The winch of our cargo craft hangs between two end walls; we want one part for both ends, 120 a year. Datum: the drum's axis, y across, z up.

One end carries the drum's journal in a 20 x 32 x 7 mm bearing, with up to 1.1 kN on it. At z = -90 it also holds a 12 mm guide rod, tapped M6, at y = -2, and an 8 x 6 mm bush at y = -88. Outside, an encoder looks at the journal through a 28 mm opening, on M3 screws at y = ±23.

At both ends, two load bars tapped M6 butt against the inner face at y = ±75, z = 96. The lid screws on from above at y = ±35, the skirt from below at y = ±78, both M5. The skin takes M4 at y = ±93, z = 87 and -105.

Lid and skirt are 224 mm apart (z = 103 to -121), bars and skin 8 mm. The flat is 212 mm wide. Leads must get out, and mass counts.

The 8 mm between bars and skin sets the thickness. That is enough for a 7 mm bearing seat with a lip outside it, and for M5 threads in the edges. The plate is 204 x 224 mm.

Most of it carries nothing, so pockets 6.5 mm deep leave a 1.5 mm web and take out about half the metal. What stays at full thickness is the load path: a block round the bearing, ribs up and down from it, a band at z = -90 for rod and bush, the top corners for the load bars, and a rim for the edge threads. The two 18 mm holes cut the ribs at +y, the lower one right through and the upper one down to 1.6 mm, so the web carries there. Even all 1.1 kN on the 57 mm of web between these holes, taken as 1 mm thick, makes 19 MPa in shear, and 6061-T6 yields at about 140.

That calls for milling from 6061 plate on both faces, with further set-ups for the threads in its edges. Pocket corners have 6.5 mm radii for a stout cutter. The bearing's seat is 0.02 mm over size, so the ring slides in and is bonded.

Seven holes of 14 to 22 mm serve as vents and ways for leads. The shared screw holes are symmetrical about z, so the same plate, turned round, closes the other end. A shallow arc marks the outer face. It is 0.5 mm deep, and leaves 1 mm of web where it crosses the pocket at +y.

The model, in build123d:

```python
"""Side plate. Lies in y and z, from its inner face at x = 0 outward."""

from build123d import *

CLEAR = {3: 3.4, 4: 4.5, 5: 5.5, 6: 6.6, 8: 9}  # clearance holes
LEAD_IN = 0.5  # chamfer at the mouth of a seat
SLIP = 0.02
CASE_TOP = 103
CASE_BOTTOM = -121
SIDE_T = 8
SIDE_W = 204
SIDE_WEB = 1.5
SIDE_POCKETS = ((-61, 1, 70, 162), (61, -1, 70, 164), (0, 66, 44, 40), (0, -55, 44, 50), (0, -108, 136, 16), (0, 92, 56, 14))  # y, z, width, height
SIDE_VENTS = ((0, 64, 22), (20, 36, 18), (18, -32, 18), (0, -66, 22), (-66, 72, 14), (-66, 38, 14), (-66, -44, 16))  # y, z, diameter
SIDE_RECESS = (39, 12, 122, 0.5)  # from vent to vent round the encoder: radius, width, degrees, depth
WRAP_SCREWS = [(y, z) for y in (-93, 93) for z in (CASE_BOTTOM + 16, CASE_TOP - 16)]
LID_SCREW_YS, SKIRT_SCREW_YS = (-35, 35), (-78, 78)
BEARER_H = 14
BEARER_YS = (-75, 75)
BEARER_Z = CASE_TOP - BEARER_H / 2
JOURNAL_BEARING = (20, 32, 7)
GUIDE_Z = -90
ROD_Y = -2
SCREW_Y = -88
ROD_D = 12
ROD_SEAT = 4
SCREW_BUSH = (6, 8, 6)
ENCODER_PITCH = 46
ENCODER_OPENING = 28
DOWN = (Align.CENTER, Align.CENTER, Align.MAX)
X = Vector(1, 0, 0)
Z = Vector(0, 0, 1)
CUT = Mode.SUBTRACT


def facing(point, way=Z):
    """The place of a hole's mouth or a screw's head: its z points out of the work."""
    return Location(Plane(origin=point, z_dir=way))


def pair(pitch, z=0):
    return [Vector(x, 0, z) for x in (-pitch / 2, pitch / 2)]


def drill(places, d, depth, lead_in=0):
    """Holes in the part that is being built."""
    with Locations(*places):
        Cylinder(d / 2, depth, align=DOWN, mode=CUT)
        if lead_in:
            Cone(d / 2, d / 2 + lead_in, lead_in, align=DOWN, mode=CUT)


def arc_slots(r, width, middles, span):
    """Slots along a circle, each span degrees from centre to centre."""
    with BuildSketch(mode=Mode.PRIVATE) as slots:
        for a in middles:
            SlotArc(Edge.make_circle(r, start_angle=a - span / 2, end_angle=a + span / 2), width)
    return slots.sketch


inner, middle = Plane.YZ, (CASE_TOP + CASE_BOTTOM) / 2
with BuildPart() as plate:
    with BuildSketch(inner):
        with Locations((0, middle)):
            Rectangle(SIDE_W, CASE_TOP - CASE_BOTTOM)
    extrude(amount=SIDE_T)
    with BuildSketch(inner):
        for y, z, width, height in SIDE_POCKETS:
            with Locations((y, z)):
                RectangleRounded(width, height, 6.5)
    extrude(amount=SIDE_T - SIDE_WEB, mode=CUT)
    r, width, span, depth = SIDE_RECESS
    extrude(inner.offset(SIDE_T) * arc_slots(r, width, [0], span), depth, -X, mode=CUT)
    drill([facing((0, 0, 0), -X)], JOURNAL_BEARING[1] + SLIP, JOURNAL_BEARING[2], LEAD_IN)
    drill([facing((0, ROD_Y, GUIDE_Z), -X)], ROD_D, ROD_SEAT, LEAD_IN)
    drill([facing((0, SCREW_Y, GUIDE_Z), -X)], SCREW_BUSH[1], SCREW_BUSH[2] + 0.5, LEAD_IN)
    drill([facing((SIDE_T, y, z), X) for y, z in ((ROD_Y, GUIDE_Z), *[(y, BEARER_Z) for y in BEARER_YS])], CLEAR[6], SIDE_T)
    for y, z, d in (*SIDE_VENTS, (0, 0, ENCODER_OPENING)):
        drill([facing((SIDE_T, y, z), X)], d, SIDE_T)
    drill([facing((SIDE_T, y, z), X) for y, z in WRAP_SCREWS], 4, SIDE_T)
    drill([facing((SIDE_T, p.X, 0), X) for p in pair(ENCODER_PITCH)], 3, SIDE_T)
    drill([(SIDE_T / 2, y, CASE_TOP) for y in LID_SCREW_YS] + [facing((SIDE_T / 2, y, CASE_BOTTOM), -Z) for y in SKIRT_SCREW_YS], 5, 15)

result = plate.part
```
